A quadcopter of 250 g needs its rear right propeller kept off walls in 1.5 m/s hits (0.28 J). Measured from the craft's centre at ground level (x left, y aft, z up), the rotor hangs at (-58, 58), with 37.5 mm blades at z = 40. One frame stub has an upright inner seat from (-81.6, -15) through (-91, 6) to (-99.8, 28), z 36 to 47. Another, at x = -53, has an upper seat falling from y = 80, z = 58.2 to y = 87, z = 55.2, then level to y = 93. Sockets of 2.9 mm face aft, their floors centred on (-85.3, -8.3, 37.6) and (-53, 77.2, 56.9). Holes for 1.7 x 5 screws cross the seats at (-92.8, 10, 42) and (-98.4, 24, 45.9), from outside, and at (-53.3, 90, 55.2), from below. An 8 x 6 mm strut crosses overhead from (-91.5, -6.5, 42.5) to (-79.5, 19, 48). Make 100 a year.

Both sockets face aft, so the guard goes on from behind in one straight push. Two 2.4 mm pegs lead it, with 0.25 mm of play a side because they enter as a pair. Three screws close the joints, biting about 3 mm into the guard.

The ribbon is an oval of about 8.5 x 6 mm. It climbs from the side stub to z = 56, rounds the corner just outside the blade tips in plan and returns over the disc to the rear stub. There its underside stays more than 10 mm above the blades. The corner stands out to about 107 mm, so a wall meets it before the blades.

At each end the ribbon thins to a tongue that completes the stub's oval. The front tongue passes under the crossing strut and is notched to its shape with about 0.2 mm to spare.

PA12, sintered solid and lying flat, puts the layers along the bend. A hard hit then leaves a bent guard to replace, not splinters near a propeller.

CAD program (FreeCAD, mm):

```python
"""Rear guard right."""

import FreeCAD as App
import Part
from FreeCAD import Vector

REAR_PAD_TOP = 64
LEAD_IN = 0.3
AFT = Vector(0, 1, 0)
TOP = Vector(0, 0, 1)
LOW = Vector(0, 0, -1)
RIBBONS = {
    "front": [  # from the front pad round the front corner and up to the rear pad
        (57.5, -58.5, 25.5, 9, 8), (56, -63, 26, 11, 8), (54.5, -67, 27, 8, 6), (53.5, -74, 28, 7.5, 6), (53.5, -84.5, 29.5, 7.5, 6),
        (54.5, -96.5, 31.5, 8, 6), (58.5, -104.5, 32.5, 8.5, 6), (68.5, -102.5, 32, 8.5, 5.5), (82, -96.5, 31.5, 8.5, 5.5),
        (94.5, -86, 31.5, 8.5, 5.5), (101.5, -69, 31, 8, 5.5), (103.5, -49, 32.5, 8, 6), (100.5, -29, 37, 8, 6),
        (91.5, -6.5, 42.5, 8, 6), (79.5, 19, 48, 7.5, 6), (68.5, 41.5, 53, 7.5, 6), (63.5, 49, 56, 7.5, 6.5), (61, 53, 57.5, 10.5, 9), (59, 56.5, 58, 10, 9)],
    "rear": [  # from the front pad under the other ribbon and round the rear corner
        (58.5, -57.5, 25.5, 9, 8), (61, -53.5, 25.5, 10.5, 8.5), (63.5, -50, 26.5, 7, 6), (68.5, -44, 28, 7.5, 6), (77.5, -29.5, 31.5, 8, 5.5),
        (86, -8.5, 37, 8, 5.5), (94.5, 15.5, 43.5, 8, 5.5), (102.5, 40, 50, 8.5, 5.5), (103, 62.5, 54.5, 8.5, 6.5),
        (96, 83.5, 56.5, 8.5, 6.5), (83.5, 97, 56.5, 8.5, 6.5), (70, 103.5, 56, 8.5, 6.5), (57.5, 103, 56.5, 8.5, 6.5),
        (53, 92, 56.5, 7.5, 6.5), (53, 77.5, 56.5, 6.5, 6), (55, 68, 57, 6.5, 6.5), (56.5, 63.5, 57.5, 10, 9), (57.5, 59.5, 58, 9, 9)],
}
CAGE = 0.535  # a control point's distance from the middle, as a share of the section's size
SEAM = 0.1  # the screws draw it shut; a loop gives 0.5 under a finger, which takes up the scatter of two prints
REAR_SIDE_SEAM = [(77, -15), (81.6, -15), (85.6, -3), (91, 6), (96, 17), (99.8, 28), (105, 29)]  # x, y
REAR_ROOT_SEAM = [(79, 61), (80, 58.2), (87, 55.2), (93, 55.2), (94, 51)]  # y, z
REAR_ROOT_SPAN = (46, 61)  # x
PEG_D = 2.4
PEGS = [((85.3, -8, 37.6), 5), ((53, 77.5, 56.9), 8)]  # left side: each peg's tip and length
ZONE_PILOT = 1.35
ZONE_CLEAR = 2
ZONE_WELL = 3.6
SHORT, SHALLOW = (5, 1.7), (5, 1.9)  # a screw's length, and the plastic between its head and the seam
ZONE_SCREWS = [  # left side: where the screw crosses the seam, the way to its head, and its size
    ((92.8, 10, 42), (1, -0.7, -0.1), SHALLOW), ((98.4, 24, 45.9), (1, -0.35, -0.1), SHORT), ((53.3, 90, 55.2), LOW, SHORT)]


def sections(rows, up):
    """Four control points round each row, square to the strut's path."""
    centres = [Vector(*row[:3]) for row in rows]
    runs = [(b - a).normalize() for a, b in zip(centres, centres[1:])]
    for centre, row, before, after in zip(centres, rows, runs[:1] + runs, runs + runs[-1:]):
        along = (before + after).normalize()
        high = (up - along * along.dot(up)).normalize()
        wide = along.cross(high)
        yield [centre + (wide * (a * row[3]) + high * (b * row[4])) * CAGE for a, b in ((1, 1), (-1, 1), (-1, -1), (1, -1))]


def walls(a, b):
    """The four panels between two sections."""
    return [(a[k - 1], a[k], b[k], b[k - 1]) for k in range(4)]


def cage(rows):
    """Control points and panels of a strut."""
    points, rings = [], []
    for section in sections(rows, TOP):
        rings.append(tuple(range(len(points), len(points) + 4)))
        points += section
    panels = [panel for a, b in zip(rings, rings[1:]) for panel in walls(a, b)]
    return points, panels + [rings[0][::-1], rings[-1]]


def skin(rows):
    """The smooth solid that the cage controls: one bicubic face for each panel."""
    points, panels = cage(rows)
    meeting = [sum(corner in panel for panel in panels) for corner in range(len(points))]
    inner, near = {}, {}
    for panel in panels:
        for k in range(4):
            corner, a, far, b = (panel[(k + step) % 4] for step in range(4))
            pole = (points[corner] * meeting[corner] + (points[a] + points[b]) * 2 + points[far]) * (1 / (meeting[corner] + 5))
            inner[panel, corner] = pole
            for key in (corner, (corner, a), (corner, b)):
                near.setdefault(key, []).append(pole)
    rim = {key: sum(poles, Vector()) * (1 / len(poles)) for key, poles in near.items()}
    faces = []
    for panel in panels:
        a, b, c, d = panel
        poles = [
            [rim[a], rim[a, b], rim[b, a], rim[b]],
            [rim[a, d], inner[panel, a], inner[panel, b], rim[b, c]],
            [rim[d, a], inner[panel, d], inner[panel, c], rim[c, b]],
            [rim[d], rim[d, c], rim[c, d], rim[c]]]
        surface = Part.BezierSurface()
        surface.increase(3, 3)
        for u, row in enumerate(poles, 1):
            for v, pole in enumerate(row, 1):
                surface.setPole(u, v, pole)
        faces.append(surface.toShape())
    return Part.makeSolid(Part.makeShell(faces))


def outline(corners):
    return Part.Face(Part.makePolygon(corners + corners[:1]))


def turned(profile):
    """A solid of revolution about z, from its (radius, z) corners."""
    return outline([Vector(r, 0, z) for r, z in profile]).revolve(Vector(0, 0, 0), TOP, 360)


def seam(line, start, end, width=SEAM):
    """The gap along a polyline."""
    line = [Vector(x, y, start) for x, y in line]
    runs = [(b - a).normalize() for a, b in zip(line, line[1:])]
    normals = [(a + b).cross(TOP) * (width / (a + b).Length ** 2) for a, b in zip(runs[:1] + runs, runs + runs[-1:])]
    left, right = ([point + n * way for point, n in zip(line, normals)] for way in (1, -1))
    return outline(left + right[::-1]).extrude(Vector(0, 0, end - start))


def placed(shape, at, way):
    """The shape with its origin at a point and its z axis along a direction."""
    return shape.transformed(App.Placement(at, App.Rotation(TOP, way)).toMatrix())


def pegs():
    radius = PEG_D / 2
    return [placed(turned([(0, 0), (radius - LEAD_IN, 0), (radius, LEAD_IN), (radius, length), (0, length)]), Vector(*tip), AFT)
            for tip, length in PEGS]


def screw_holes():
    """Well, clearance hole and pilot, through both pieces at a seam."""
    well, clear, pilot = ZONE_WELL / 2, ZONE_CLEAR / 2, ZONE_PILOT / 2
    holes = []
    for at, way, (length, grip) in ZONE_SCREWS:
        hole = turned([(0, ZONE_WELL), (well, ZONE_WELL), (well, 0), (clear, 0), (clear, -grip - SEAM), (pilot, -grip - SEAM - LEAD_IN),
                       (pilot, -length - 0.5), (0, -length - 0.5)])
        way = Vector(*way).normalize()
        holes.append(placed(hole, Vector(*at) + way * grip, way))
    return holes


def ribbon_guard():
    """The left rear ribbon between its seams, without the two nylon ends."""
    side = seam(REAR_SIDE_SEAM, 0, REAR_PAD_TOP)
    yz = App.Placement(Vector(0, 0, 0), App.Rotation(Vector(1, 1, 1), 120))  # x, y, z to y, z, x
    root = seam(REAR_ROOT_SEAM, *REAR_ROOT_SPAN).transformed(yz.toMatrix())
    ribbon = skin(RIBBONS["rear"]).cut(side).cut(root)
    return max(ribbon.Solids, key=lambda zone: zone.Volume)


def make_rear_guard_left():
    """Its tongue is notched where it passes under the front ribbon."""
    over = [(x, y, z, width + 4 * SEAM, height + 4 * SEAM) for x, y, z, width, height in RIBBONS["front"]]
    guard = ribbon_guard()
    for peg in pegs():
        guard = guard.fuse(peg)
    for hole in screw_holes():
        guard = guard.cut(hole)
    return guard.cut(skin(over)).removeSplitter()


part = make_rear_guard_left()

result = part.mirror(Vector(0, 0, 0), Vector(1, 0, 0))
Part.show(result)
```
